On top of a patrol robot's mast, a black cover closes the head between a ring of light and the clear dome over its cameras.

Datum: upper face of the head's base plate, on the mast's axis; heights upward, in mm.

- Light ring: 126 outside and 123 inside radius, its top at 24. It is bonded to the cover.
- Camera carrier: brim of 88 radius, from 87.5 to 89. The dome stands on it, 87 in radius.
- Base plate: four holes for 3.5 mm screws on a 102 radius, at 0°, 90°, 180° and 270°, for holding the cover from below.
- Sight: the lenses lie at 68 radius, height 106. Keep under a line that falls 25° outward from them.
- It must lift off for access to the electronics. Hands will touch it.
- 100 a year.

The cover has to narrow from the light ring to the dome, so it curves both ways and can't be rolled from sheet. Thermoforming black ABS over a raised tool suits 100 a year, and trimming at two heights gives both edges. The sheet must start at 4 mm: it stretches to about 1.6 times the area of the disc that it covers, which leaves the drawn 2.5 mm on average. Laid straight over the tool, though, it would stay thick on the top, which is cut out, and leave the cover only about 1.7 mm. So the hot sheet is first blown into a bubble, which thins it nearly evenly, and the tool rises into that.

The wall starts at 125.8 mm radius, flush with the ring. It leans inward by 6° at first, enough to come off the tool, then turns through a 70 mm bend toward the dome. It ends at height 92, where the opening's inner radius is 87.7 mm. That clears the dome by 0.8 mm and hides the carrier's brim.

At that rim, 90.9 mm out, the sight line passes at about 95 mm, so the cover stays 3 mm below it. The formed shell has no holes: posts bonded to its inside take the screws from below, and the outside stays plain.

The part in CadQuery (millimetres):

```python
"""Head cap. Heights are from the floor: the base plate's upper face, the brief's datum, lies at 1868."""

import math
import cadquery as cq

FORMED_WALL = 2.5
BOND = 0.1
HEAD_R = 126
HEAD_RING_Z = 1866
HEAD_RING_H = 26
CAP_TOP_Z = 1960

CAP_START = (HEAD_R + 0.6, HEAD_RING_Z + HEAD_RING_H - 8)
CAP_CORNER = (HEAD_R - 3, 1919)
CAP_CORNER_R = 70
CAP_END = (87, CAP_TOP_Z + 5)
CAP_Z = (HEAD_RING_Z + HEAD_RING_H + BOND, CAP_TOP_Z)


def heading(a, b):
    return math.degrees(math.atan2(b[1] - a[1], b[0] - a[0]))


def polar(point, r, degrees):
    angle = math.radians(degrees)
    return (point[0] + r * math.cos(angle), point[1] + r * math.sin(angle))


LOWER = heading(CAP_START, CAP_CORNER)
UPPER = heading(CAP_CORNER, CAP_END)
MIDDLE = (LOWER + UPPER) / 2
BEND_CENTRE = polar(CAP_CORNER, CAP_CORNER_R / math.cos(math.radians((UPPER - LOWER) / 2)), MIDDLE + 90)


def wall_face(depth):
    """The wall's section line at a depth: start, three points of the bend, end."""
    bend = [polar(BEND_CENTRE, CAP_CORNER_R - depth, a - 90) for a in (LOWER, MIDDLE, UPPER)]
    return [polar(CAP_START, depth, LOWER + 90), *bend, polar(CAP_END, depth, UPPER + 90)]


outer = wall_face(0)
inner = wall_face(FORMED_WALL)

# A thermoformed wall, trimmed at two heights.
cap = (
    cq.Workplane("XZ")
    .moveTo(*outer[0])
    .lineTo(*outer[1])
    .threePointArc(outer[2], outer[3])
    .lineTo(*outer[4])
    .lineTo(*inner[4])
    .lineTo(*inner[3])
    .threePointArc(inner[2], inner[1])
    .lineTo(*inner[0])
    .close()
    .revolve(360, (0, 0, 0), (0, 1, 0))
)
trim = cq.Workplane("XY", origin=(0, 0, CAP_Z[0])).circle(2 * HEAD_R).extrude(CAP_Z[1] - CAP_Z[0])

result = cap.intersect(trim)
```
